A fixed sleeve is needed in the middle of a turning dial, as the track for the dial's inner seal and as the way up for cables and hoses. It stands on a flat iron spigot with a 60 mm bore, an O-ring groove from 90 to 95.4 mm across and six M6 threads on an 80 mm circle. A bearing ring of 100 mm bore rises 6 mm above that flat and centres the sleeve. The rubber lip seal, for a 125 mm shaft, is already in place from 12 to 22 mm above the flat when the sleeve is lowered in, and the sleeve's top must end at 22. Spatter and dust fall on it; 200 a year.

This is a round piece with one good running surface, so I turn it from C45 bar, grind the 125 mm track and hard chrome it against rust, grit and wear from the lip.

The lower end is a 99.96 mm spigot, 7 mm long. It centres in the bearing's bore and leaves the shoulder 1 mm above the ring, so the column seats on the iron flat and squeezes the O-ring. Above the shoulder a cone, 5.5 mm off the diameter and 5.5 mm long, opens the seal lip gently as the column comes down.

The bore carries on the 60 mm passage, with its edges broken for the cables. Six counterbored holes sink the M6 heads, so nothing stands above the top face to catch a hose.

CAD program (CadQuery, mm):

```python
"""Centre column."""

import cadquery as cq

CENTRE_BORE = 60
SPIGOT_TOP = 186
LEAD_IN = 1
SLIP = 0.04  # off a spigot's diameter
DIAL_TOP = 215
RECESS_DEPTH = 7
COLUMN_CONE = 5.5
COLUMN_CONE_L = 5.5
BEARING_BORE = 100
COLUMN_D, COLUMN_TOP = 125, DIAL_TOP - RECESS_DEPTH
COLUMN_H, COLUMN_SPIGOT = COLUMN_TOP - SPIGOT_TOP, 7
COLUMN_SCREW_R, COLUMN_SCREWS = 40, 6
METRIC = {3: (0.5, 3.4, 5.5, 2.5, 6.5, 3.4), 6: (1, 6.6, 10, 5, 11, 6.5), 8: (1.25, 9, 13, 6, 14.5, 9),
          10: (1.5, 11, 16, 8, 18, 11), 12: (1.75, 13.5, 18, 10, 20, 13)}


r, spigot, bore, c = COLUMN_D / 2, (BEARING_BORE - SLIP) / 2, CENTRE_BORE / 2, LEAD_IN / 2
column = (
    cq.Workplane("XZ")
    .polyline([(bore + c, 0), (spigot - c, 0), (spigot, c), (spigot, COLUMN_SPIGOT), (r - COLUMN_CONE / 2, COLUMN_SPIGOT), (r, COLUMN_SPIGOT + COLUMN_CONE_L),
               (r, COLUMN_H - c), (r - c, COLUMN_H), (bore + c, COLUMN_H), (bore, COLUMN_H - c), (bore, c)])
    .close()
    .revolve(360, (0, 0, 0), (0, 1, 0))
    .faces(">Z")
    .workplane(origin=(0, 0, COLUMN_H))
    .polarArray(COLUMN_SCREW_R, 0, 360, COLUMN_SCREWS)
    .cboreHole(METRIC[6][1], METRIC[6][4], METRIC[6][5])
)

result = column
```
